Upper half of a levelling mount under the frame of a rotary indexing table. It carries the frame on the mount's screw.

- **Frame:** a flat steel ring rests on top, with a Ø13.5 hole on the mount's axis. At mid setting its underside is 39 mm above the floor.
- **Screw:** an M12 levelling screw stands on the axis, its tip in the mount's base. Turning it raises or lowers the frame by 3 mm from mid setting. A nut above the ring locks it.
- **Base:** a Ø100 disc with a 1.5 mm chamfer, its top 24 mm above the floor. It must stay centred over the whole travel.
- **Lifting:** the 1.2 kg base must come along with the machine. It hangs on two bought shoulder screws, 60 mm apart: shoulder Ø6 x 12, thread M5 x 9.5.
- **Load:** 19.7 kN downward, a quarter of the 72.8 kN that the table's dial may carry and of the machine's own 620 kg.
- **Surroundings:** indoors, on a floor that may be oily.
- **Quantity:** 240 a year.

The frame's weight has to pass from a flat ring into one M12 screw, while a loose base stays centred below. A turned cup does both: a thick tapped roof and a thin skirt. I make it from C45 and zinc plate it.

The roof is 12 mm thick. At the thread's pitch diameter about half of that length is metal, so 19,700 / (π x 10.9 x 12 / 2) = 96 N/mm² in shear. The M5 threads of the shoulder screws are 9.5 mm long and end 2.5 mm below the top, so the ring still lies flat.

The skirt is bored to Ø100.2, which leaves the base 0.2 mm of play, and is 9 mm deep. With the frame raised fully, the base stands 6 mm below the roof. The skirt then still overlaps it by 3 mm, half of that beyond the base's chamfer.

Outside, Ø108 leaves a 3.9 mm wall. Recess and thread are cut in one chucking, so the screw stands square.

The model, in CadQuery:

```python
"""Mount cup. Its skirt begins on z = 0, and the frame stands on its roof, which is tapped M12."""

import math
import cadquery as cq

MOUNT_D, MOUNT_CUP_H, MOUNT_BASE_D = 108, 21, 100
MOUNT_WALL = 12
MOUNT_PLAY, MOUNT_EDGE = 0.2, 1.5  # of the base in the cup and of the stud in its seat; chamfers
STUD_D = 12
KEEPER_R, KEEPER_ANGLES = 30, (0, 180)  # two shoulder screws hang the base in the cup
KEEPER_THREAD = 5


def polar(radius, angle):
    return radius * math.cos(math.radians(angle)), radius * math.sin(math.radians(angle))


def circle_of(radius, angles):
    return [polar(radius, a) for a in angles]


cup = (
    cq.Workplane("XY")
    .circle(MOUNT_D / 2)
    .extrude(MOUNT_CUP_H)
    .faces("<Z or >Z")
    .edges()
    .chamfer(MOUNT_EDGE)
)
skirt_bore = (
    cq.Workplane("XY")
    .circle((MOUNT_BASE_D + MOUNT_PLAY) / 2)
    .extrude(MOUNT_CUP_H - MOUNT_WALL)
)
cup = (
    cup.cut(skirt_bore)
    .faces(">Z")
    .workplane(origin=(0, 0, MOUNT_CUP_H))
    .hole(STUD_D)
    .faces(">Z")
    .workplane(origin=(0, 0, MOUNT_CUP_H))
    .pushPoints(circle_of(KEEPER_R, KEEPER_ANGLES))
    .hole(KEEPER_THREAD)  # M5, through
)

result = cup
```
